Where the supply cable leaves the top of its metal cover on a submersible pump, the sheet edge could cut it. We want a plug there that holds the cable steady, covers the edge and closes the opening to stones.

Zero is the top edge of the cover. Its channel is 8.4 mm wide inside with 3.5 mm corner radii, in 0.8 mm sheet. Its inner face lies 50 mm from the pump's axis. The pump tube, 37.5 mm in radius, forms the back of the opening. The pump head's rim, 38 mm in radius, begins 3.5 mm above zero.

The cable is 6.5 mm across, and its centre is 43.5 mm from the axis. It is already connected when the plug goes on, so the plug cannot be threaded over its end. The cover is screwed on afterwards. The cable never carries the pump, only light tugs. The plug stays under water for years and meets no oil. One per pump makes 20,000 a year.

The plug must go onto the cable from the side, so it is slit toward the tube. The slit is 2 mm wide, and soft rubber opens there far enough to let the cable in. With water and no oil around it, EPDM is the right rubber, compression moulded to shape.

The hole is 6.1 mm for a 6.5 mm cable, so the rubber grips it. The stem reaches 14 mm down into the channel and is 0.15 mm larger than the channel at the sides and the front. Screwing the cover on squeezes it against the cable and the tube, so it needs no glue or clip. Its back is curved to the tube's 37.5 mm radius, which closes the opening apart from the slit.

A collar above the edge stands 1.5 mm out from the channel's inner face. It covers the 0.8 mm sheet and 0.7 mm beyond, so the cable cannot touch the sheet's edge when it is bent sideways. The collar is 3.5 mm high and ends level with the underside of the head's rim.

CAD program (OpenSCAD, mm):

```openscad
// Guard grommet. Slit toward the tube, it goes onto the cable from the side; the guard squeezes its stem.

$fn = 96;

CABLE_D = 6.5;
CABLE_GRIP = 0.4;  // rubber bores are so much under the cable
TUBE_R = 37.5;
GUARD_T = 0.8;
CHANNEL_W = 8.4;
CHANNEL_R = 50;
CABLE_R = 43.5;
COLLAR_H = 3.5;
GROMMET_L = 14;

eps = 0.01;

// the guard's channel, grown on all sides but the one at the axis
module channel(grow) {
    r = 3.5 + grow;
    length = CHANNEL_R + grow;
    width = CHANNEL_W + 2 * grow;
    translate([r, r - width / 2])
        offset(r = r)
            square([length - 2 * r, width - 2 * r]);
}

difference() {
    union() {
        // stem
        translate([0, 0, -GROMMET_L])
            linear_extrude(GROMMET_L + eps)
                channel(0.15);
        // collar
        linear_extrude(COLLAR_H)
            channel(GUARD_T + 0.7);
    }

    // tube
    cylinder(r = TUBE_R, h = 3 * GROMMET_L, center = true, $fn = 360);

    // cable
    translate([CABLE_R, 0, 0])
        cylinder(d = CABLE_D - CABLE_GRIP, h = 3 * GROMMET_L, center = true);

    // slit
    translate([0, -1, -1.5 * GROMMET_L])
        cube([CABLE_R, 2, 3 * GROMMET_L]);
}
```
